The upper body of a hospital robot is a round steel hood. Its front needs a flat area for a touch screen, which must run out smoothly into the round wall below. Heights are from the floor.

- Hood wall: 1.2 mm steel sheet, outer radius 250 mm; its opening is cut to suit this part.
- Inner face of the flat: 204 mm ahead of the axis.
- Upper edge: 852 mm, where the top cover's lip begins. The run-out meets the round wall at 474 mm.
- Screen housing: flat back from 666 to 866 mm, four M4 screws from inside at 135 mm to each side, 695 and 800 mm high.
- Display lead: a rubber grommet for a 25 mm hole, in the middle, 725 mm high.
- Someone may press down on the screen with 80 N, 57 mm in front of the flat.
- Seamless look, wiped daily; 100 a year.

To vanish into the hood, the panel is made of the same 1.2 mm steel, welded round its outline, ground flush and coated together with the hood. DC01 rolls and welds easily.

A pressed, doubly curved transition would need a tool. A flat that runs into a single hollow arc can be laser-cut and rolled. The arc's radius is 250 mm, so the flat begins at 618 mm, well below the screen's foot at 666 mm. A 500 mm radius would lift that line to 683 mm, behind the screen.

Where the plane cuts the round wall, the flat is 289 mm wide. The screw holes keep 7 mm to its edge. Pressing down on the screen gives 80 x 57 = 4,560 N mm; over the screws' 105 mm that is 43 N a row, or 22 N a screw, which the sheet takes without a backing plate.

Outer edges are broken 0.3 mm for the hand. The inner outline stays square, where the weld needs its root.

The part in CadQuery (millimetres):

```python
"""Front panel."""

import math
import cadquery as cq

BODY_R = 250
SHEET = 1.2
FRONT_X = 204
SCOOP_R, SCOOP_Z = 250, 474
LIP_Z = 852
BACK_TOP = 1024
SCREEN_SCREWS = [(y, z) for y in (-135, 135) for z in (695, 800)]
DISPLAY_LEAD_Z = 725
CABLE_HOLE_D = 25
CLEAR = {2: 2.4, 3: 3.4, 4: 4.5, 5: 5.5, 6: 6.6, 8: 9, 10: 10.5}
EDGE_BREAK = 0.3  # on the cut edges that a hand meets


def sin(degrees):
    return math.sin(math.radians(degrees))


def cos(degrees):
    return math.cos(math.radians(degrees))


# A flat that runs down into a hollow arc, which leaves the round wall at SCOOP_Z.
sweep = math.degrees(math.acos(1 - (BODY_R - FRONT_X) / SCOOP_R))
start = SCOOP_Z + SCOOP_R * sin(sweep)
half_width = math.sqrt(BODY_R**2 - FRONT_X**2)


def scoop_point(angle):
    return FRONT_X + SCOOP_R * (1 - cos(angle)), start - SCOOP_R * sin(angle)


def round_body():
    return cq.Workplane("XY").circle(BODY_R).extrude(BACK_TOP + 10).rotate((0, 0, 0), (0, 0, 1), 180)


flat = (
    cq.Workplane("YZ", origin=(FRONT_X, 0, 0))
    .moveTo(0, (start + LIP_Z) / 2)
    .rect(2 * half_width, LIP_Z - start)
    .pushPoints(SCREEN_SCREWS)
    .circle(CLEAR[4] / 2)
    .pushPoints([(0, DISPLAY_LEAD_Z)])
    .circle(CABLE_HOLE_D / 2)
    .extrude(SHEET)
)

scoop_face = (
    cq.Workplane("XZ", origin=(0, BODY_R + 10, 0))
    .moveTo(0, start)
    .lineTo(FRONT_X, start)
    .threePointArc(scoop_point((sweep + 5) / 2), scoop_point(sweep + 5))
    .lineTo(0, scoop_point(sweep + 5)[1])
    .close()
    .extrude(2 * BODY_R + 20)
    .intersect(round_body())
    .faces("%CYLINDER")
    .faces(">Z")
    .val()
)

# Sheet grown from a trimmed surface, so that its edges stand square to it as the laser leaves them.
sheet = flat.union(cq.Workplane(obj=scoop_face.thicken(SHEET)))

# The inner outline of the panel stays square and lies on the shell.
result = (
    sheet.edges()
    .filter(
        lambda e: e.geomType() != "CIRCLE"
        and min(e.startPoint().x, e.endPoint().x) > FRONT_X + SHEET / 2
        and abs(e.Center().z - start) > 1
    )
    .chamfer(EDGE_BREAK)
)
```
